One upright rod in a power tube's electrode cage has no lead of its own to hold it up. It passes through a mica spacer that grips it only lightly, and a small part must keep it from working downwards. The spacer's top face is the datum.

- Rod: 1.2 mm across, steel, running on well above the spacer.
- Spacer: mica 0.4 mm thick, with a 1.18 mm hole.
- Load: 1 N down the rod in a knock.
- Neighbour: a 0.8 mm rod at up to 500 V stands 2.0 mm away, centre to centre, towards the tube's axis, and rises 1.5 mm. Leave at least 0.5 mm.
- Clean metal only, for hot vacuum; fitted by hand after the spacer is on.
- 200,000 a year.

A collar pressed on the rod would need a close fit; a small U welded to it does not. It is sheared from 0.2 mm 304 strip and formed on a multi-slide.

The U is 1.35 mm wide inside, which leaves 0.075 mm on each side of the rod, and 1.2 mm deep, so it drops over easily and its web touches the rod for the weld. It opens away from the tube's axis. Only the web's 0.2 mm thickness then stands towards the live neighbour, and 0.8 mm remains between them.

Its lower edge lands on mica outside the hole and spreads the 1 N over about 0.75 mm², little more than 1 MPa. The height of 4.2 mm gives the welding tweezers something to reach above the spacer. Inner corners have a 0.3 mm radius, more than the sheet's thickness.

The model, in CadQuery:

```python
"""Rod stop. A U round the rod, open towards -Y, away from the tube's axis."""

import cadquery as cq

SHEET = 0.2
STOP_H, STOP_W, STOP_R = 4.2, 1.35, 0.3
G3 = dict(y=7.0, rod=1.2, wire=0.2, pitch=2.4, half=3.2, end_turns=3)

rod = G3["rod"]
bore = (
    cq.Workplane("XY")
    .box(STOP_W, rod, STOP_H, centered=(True, False, False))
    .edges("|Z and >Y")
    .fillet(STOP_R)
)
stop = (
    cq.Workplane("XY")
    .box(STOP_W + 2 * SHEET, rod + SHEET, STOP_H, centered=(True, False, False))
    .edges("|Z and >Y")
    .fillet(STOP_R + SHEET)
    .cut(bore)
)

result = stop
```
